Between a robot's tilting wrist housing and its last gear unit sits one part, which also supports the end of a gear shaft. Datum: the housing's face and the gear unit's axis; x sideways.

- Housing: six M10 threads at (−80, ±70), (80, ±60) and (122, ±42); two 8 mm dowels at radius 84.5, at 120° and 240°.
- Gear unit: seat 18 mm ahead of the face, flange 183 mm, body 152 mm reaching 5 mm back, 12 M8 on a 169 mm circle. Its rear gears turn within 116 mm.
- Gear shaft at x = 92: ball bearing 30 mm outside, 7 wide, starting 1 mm ahead of the face. The shaft's other bearing is in the housing.
- A plate stands at x = −125; stay inside it.
- Tilting moment 920 N m steady, 2.5 kN m at peak; twist 1.5 kN m at peak.
- Closes a grease bath. Make 1,500 a year.

The plate has to hold two gear centres true under a moment of 2.5 kN m. I cast it in ductile iron, to the rounded outline of the housing behind it, and mill the faces that matter. The outside stays as cast, 17 mm thick; only the gear unit's seat stands 1 mm proud.

A bore of 132 mm from behind clears the turning gears. It meets a 152 mm bore, 6 mm deep, that centres the gear unit. The 12 M8 threads go right through, and the two beside the gear shaft open into the grease bath; thread locker on the gear unit's screws seals them.

The shaft's bearing sits in a blind pocket 8.2 mm deep, so no grease gets out past it, and liquid gasket seals the plate to the housing. Its partner is in the housing, and two reamed dowel holes line the two up.

Six M10 screws, sunk level with the gear unit's seat, hold 6 × 45 × 0.12 × 0.11 = 3.6 kN m of twist by friction, against 1.5. The outline starts at x = −124, which leaves 1 mm to the neighbouring plate.

The model, in CadQuery:

```python
"""Front plate."""

import cadquery as cq

STOCK, DRAFT = 4, 1.5  # stock that the cuts allow for (this casting has 3 behind and 2 on the seat), and draft
LEAD = 0.5
CLEAR = {10: 11}
SINK = {10: 18}
BEARINGS = {"6903": (17, 30, 7)}  # ISO 15
J5_RV = dict(out=61)
J6_RV = dict(flange=183, pcd=169, bolts=12, screw=8, body=152, spigot=5)
SPUR = 2  # module of the wrist's spur gears
WRIST_R = 93
J5_Y = -68
PLATE_R = 85
PLATE_SUNK = 4
PLATE_Y = J5_Y - J5_RV["out"] + PLATE_SUNK
BRIDGE_FACE = 126
J6_X = 144
CASE_Y = 128
LAY_PINION = 34
LAY_WHEEL = 58
LAY_Y = SPUR * (LAY_PINION + LAY_WHEEL) / 2

BRIDGE_BOLTS = [(-80, -70), (-80, 70), (80, -60), (80, 60), (122, -42), (122, 42)]


def bridge_outline(start):
    """The tilting housing from the front, from its end at the side plate."""
    corners = [
        (start, -PLATE_R), (-60, -PLATE_R), (0, -WRIST_R - 4), (75, -PLATE_R + 4), (CASE_Y + 9, -50),
        (CASE_Y + 9, 50), (75, PLATE_R - 4), (0, WRIST_R + 4), (-60, PLATE_R), (start, PLATE_R),
    ]
    return (
        cq.Sketch()
        .polygon(corners + corners[:1])
        .vertices(cq.selectors.BoxSelector((-61, -PLATE_R - 1, -1), (76, PLATE_R + 1, 1)))
        .fillet(60)
        .reset()
        .vertices("<Y or >Y")
        .fillet(100)
        .reset()
        .vertices(">X")
        .fillet(20)
        .reset()
    )


FRONT_T = J6_X - BRIDGE_FACE
FRONT_SEAT = J6_RV["flange"] + 1


def front_plate_blank():
    plate = (
        cq.Workplane("XY", origin=(0, 0, -3))
        .placeSketch(bridge_outline(PLATE_Y + 1))
        .extrude(FRONT_T + 2, taper=DRAFT)
    )
    seat = (
        cq.Workplane("XZ")
        .polyline([(0, FRONT_T - 2), (FRONT_SEAT / 2, FRONT_T - 2), (FRONT_SEAT / 2 - 0.5, FRONT_T), (0, FRONT_T)])
        .close()
        .revolve(360, (0, 0), (0, 1))
    )
    return plate.union(seat)


# Underside
underside = cq.Workplane("XY", origin=(0, 0, -STOCK - 4)).rect(320, 210).extrude(STOCK + 4)

# Seat of the lay shaft's bearing, with a chamfered mouth
lay_r = BEARINGS["6903"][1] / 2
lay_bore = (
    cq.Workplane("XZ", origin=(LAY_Y, 0, 0))
    .polyline([(0, 0), (lay_r + LEAD, 0), (lay_r, LEAD), (lay_r, 8.2), (12.5, 8.2), (12.5, 9), (0, 9)])
    .close()
    .revolve(360, (0, 0), (0, 1))
)

# Bore for the reducer, with a chamfered mouth at the front
body_r, step = J6_RV["body"] / 2, FRONT_T - J6_RV["spigot"] - 1
reducer_bore = (
    cq.Workplane("XZ")
    .polyline([(0, 0), (66, 0), (66, step), (body_r, step), (body_r, FRONT_T - LEAD), (body_r + LEAD, FRONT_T), (0, FRONT_T)])
    .close()
    .revolve(360, (0, 0), (0, 1))
)

result = (
    front_plate_blank()
    .cut(underside)
    .cut(lay_bore)
    .cut(reducer_bore)
    .copyWorkplane(cq.Workplane("XY", origin=(0, 0, FRONT_T)))
    # Case bolts
    .polarArray(J6_RV["pcd"] / 2, 180 / J6_RV["bolts"], 360, J6_RV["bolts"])
    .hole(J6_RV["screw"])
    # Pins: they line up the lay shaft's bearings
    .polarArray(J6_RV["pcd"] / 2, 120, 120, 2)
    .hole(8)
    # Bridge bolts
    .pushPoints(BRIDGE_BOLTS)
    .cboreHole(CLEAR[10], SINK[10], 10)
)
```
